We measure a robot joint's output angle at the end of a thin wire tube that turns with the output. A magnetic ring has to be mounted there, true to the tube and always at the same angle.

Zero is the tube's end, plus pointing away from the joint. The tube is 17.01 mm across. It has a 1.5 mm cross hole at −2.5, and a slot 1 mm wide leads to that hole from the end. The ring has a 28 mm bore, is 36 mm across, and its lower face belongs at −6.3. A fixed bearing's flange lies at −8.2, and a readhead stands 18.4 mm from the axis.

Wires come out of the tube and twist as the joint turns, so its edge must not rub them; a nylon bush for a 19 mm hole, 2.5 mm long, is to hand. Turning is slow, 30 rpm at most. The part must come off for service. We build 18,000 joints a year.

Slow turning and almost no load leave accuracy and easy removal as the real tasks. I turn the hub from 6061, with the tube's bore and the ring's seat on one axis.

The bore is 17.05 mm, so the hub slides on by hand with 0.04 mm of play. A rim 36 mm across and 1.2 mm thick carries the ring at −6.3. It stays 0.7 mm above the bearing's flange and 0.4 mm inside the readhead. A 27.94 mm pilot centres the ring, with a gap for adhesive.

The hub's mouth is opened to 19 mm for the last 1.5 mm. The bush pressed in there stops on the tube's end, so one part sets the height and also keeps the wires off the edge.

A single M2 thread at −2.5 takes a cone-point screw. With its point slightly in the bore, the hub only goes on along the tube's slot, and the screw then tightens into the cross hole. The angle comes back after every service.

CAD program (FreeCAD, mm):

```python
"""Large encoder hub. Here z counts from the joint's centre: the tube's end, zero in the brief, lies at z = 51.6, and plus points the same way."""

import FreeCAD as App
import Part
from FreeCAD import Vector
from math import hypot

SLIP = 0.02  # onto the radius of the bore that slides over the tube
GLUE = 0.03  # gap of a bonded seat
K5 = 0.005  # onto the radius of a bearing seat
STATOR_FRONT = -17
BOARD_T, COOLER_T = 1.6, 2
POSTS = (15, 5, 13)  # standoff under the board, spacer under the cooling plate, post under the cap
SHIM_T = 0.5  # under each standoff: ring and chip are measured, and 0 to 1 in steps of 0.05 sets the motor encoder's gap within 0.05
WAVE_H = 1.2
TUBE_SCREW_DEPTH = 2.5
BEARING_FLANGE = 0.8
WIRE_BUSH_WALL = 2
WIRE_BUSH_SEAT = 1.5

# motor and shaft
stator_length, winding_gap = 27, 1
rear_bearing, tube_bearing = (25, 37, 7), (17, 23, 4)
tube_bore_r = 7.6
# inside of the casting
lip_t = 1.8
# brake, encoders and board
output_ring = (28, 36)

# the levels that follow from the given sizes
stator_back = STATOR_FRONT + stator_length
bulkhead = stator_back + winding_gap
rear_stop = bulkhead + rear_bearing[2] + WAVE_H
lip = rear_stop + lip_t
post_seat = lip - 2.5
post_z = post_seat + SHIM_T
board_z = post_z + POSTS[0]
board_top = board_z + BOARD_T
cooler_z = board_top + POSTS[1]
cooler_top = cooler_z + COOLER_T
disc_z = cooler_top + BEARING_FLANGE + 0.7
tube_end = disc_z + 7.5
tube_r = tube_bearing[0] / 2
wire_bush_r = round(2 * tube_bore_r) / 2 + WIRE_BUSH_WALL


def chamfered(profile):
    """The corners (r, z) of a half section; a third number breaks that corner."""
    points = []
    for k, (r, z, *broken) in enumerate(profile):
        if not broken:
            points.append((r, z))
            continue
        for other in (profile[k - 1], profile[(k + 1) % len(profile)]):
            share = broken[0] / hypot(other[0] - r, other[1] - z)
            points.append((r + (other[0] - r) * share, z + (other[1] - z) * share))
    return points


def section(profile):
    """A half section as a face; its marked corners are chamfered."""
    points = [Vector(r, 0, z) for r, z in chamfered(profile)]
    return Part.Face(Part.makePolygon(points + points[:1]))


def encoder_hub_profile():
    """The bush in its mouth stops on the wire tube's end and keeps the twisting wires off that edge."""
    pilot, rim, bore, top = output_ring[0] / 2 - GLUE, output_ring[1] / 2, tube_r + K5 + SLIP, tube_end + WIRE_BUSH_SEAT
    return [(bore, disc_z, 0.3), (rim, disc_z), (rim, disc_z + 1.2), (pilot, disc_z + 1.2), (pilot, top, 0.3), (wire_bush_r, top, 0.3), (wire_bush_r, tube_end), (bore, tube_end)]


body = section(encoder_hub_profile()).revolve(Vector(0, 0, 0), Vector(0, 0, 1), 360)
tube_screw = Part.makeCylinder(2 / 2, 7, Vector(output_ring[0] / 2, 0, tube_end - TUBE_SCREW_DEPTH), Vector(-1, 0, 0))

result = body.cut(tube_screw)
Part.show(result)
```
